Under the 15 mm base plate of a chain drive, two equal stiffeners are to be welded. We need 120 a year. Measure along the plate from its middle, and down from its underside.

- The plate stands on bolts 482 mm to each side of the middle, in two rows 110 mm apart. One stiffener lies under each row.
- Two frame beams cross below the plate. Their inner faces are 442 mm from the middle and their tops 65 mm down. The plate can be lowered by 49 mm.
- The floor is 233 mm below the plate before it is lowered.
- The drive stands 268 mm from the middle. At rated load the worse stiffener takes 8.1 kN there, upward, with the drive's weight taken off.
- Dry indoor air.

The load sits between two far supports, so this is a beam in bending: 8.1 kN × 214 × 750 / 964 = 1.35 kN m. A rectangular tube of 100 × 50 × 4 mm, set on edge, has a section modulus of 27,900 mm³ and sees 48 MPa. S235 is ample, and the plate welded on top helps.

At 100 mm deep the tube reaches below the tops of the frame beams, so it can't lie across them. I let it hang between them. It is 874 mm long, which leaves 5 mm at each end while the plate is raised or lowered. Fully lowered, it is still 84 mm above the floor.

The price is that the tube stops 45 mm short of the bolts, and the plate alone carries that last stretch. The piece is a straight saw cut from stock tube, with no holes.

The model, in CadQuery:

```python
"""Bed rail: one stiffener, drawn about its own centre.

The origin is midway along the plate, in line with one row of bolts, 50 mm below the plate's underside. y runs along the plate, and z points up.
"""

import cadquery as cq

DEPTH = 1140
POST_PROUD = 10
PANEL_DEPTH = 18
FACE_Y = DEPTH / 2 - POST_PROUD
SEAT_Y = FACE_Y - PANEL_DEPTH
BEAM = 80
RAIL = (100, 50)
MULLION = (80, 20)
WALL = 4
BEAM_Y = SEAT_Y - MULLION[1] - BEAM / 2


def hollow_section(w, h, wall, length):
    """EN 10210 tube, outside corner radius 1.5 walls."""
    bore = cq.Workplane("XY").box(w - 2 * wall, length, h - 2 * wall).edges("|Y").fillet(wall / 2)
    return cq.Workplane("XY").box(w, length, h).edges("|Y").fillet(1.5 * wall).cut(bore)


result = hollow_section(RAIL[1], RAIL[0], WALL, 2 * BEAM_Y - BEAM - 10)
```
